The tip of a brass M5 clamp screw must press on a polished brass rod, 9.9 mm in diameter, without scratching it. Design the piece that goes between. The screw ends in a flat face 4 mm across with a hole 2.4 mm in diameter and 3.0 mm deep. Screw and tip together are wound in through a tapped M5 hole. The push is 400 N, and the tip turns on the rod as the screw tightens. It must stay in the screw when the screw is taken out. The quantity is 1,200 a year, too few for a mould.

Acetal is softer than the rod, slides on it as the screw turns, and can be turned from stock rod without a mould.

The head is 4.0 mm in diameter. That covers the screw's end face and still passes the M5 thread's core of 4.13 mm. Over its full face 400 N is 32 MPa; the flat face meets a round rod, so the real pressure starts higher until it beds in, and wear is to be tested. It is 1.2 mm thick, which keeps the brass off the rod while it wears.

A 2.5 mm stem presses into the 2.4 mm hole, so the pad comes out with the screw. The stem is 2.5 mm long in a 3.0 mm hole, so the head seats first, and its end is tapered to start it.

The part in FreeCAD (millimetres):

```python
"""Screw pad."""

import FreeCAD as App
import Part
from FreeCAD import Vector

PAD_D = 4
PAD_T = 1.2
PAD_STEM_D = 2.5
PAD_STEM_L = 2.5

PAD = [
    (0, -PAD_T),
    (PAD_D / 2, -PAD_T),
    (PAD_D / 2, 0),
    (PAD_STEM_D / 2, 0),
    (PAD_STEM_D / 2, PAD_STEM_L - 0.3),
    (PAD_STEM_D / 2 - 0.2, PAD_STEM_L),
    (0, PAD_STEM_L),
]

profile = Part.makePolygon([Vector(x, 0, z) for x, z in PAD + PAD[:1]])
result = Part.Face(profile).revolve(Vector(0, 0, 0), Vector(0, 0, 1), 360)
Part.show(result)
```
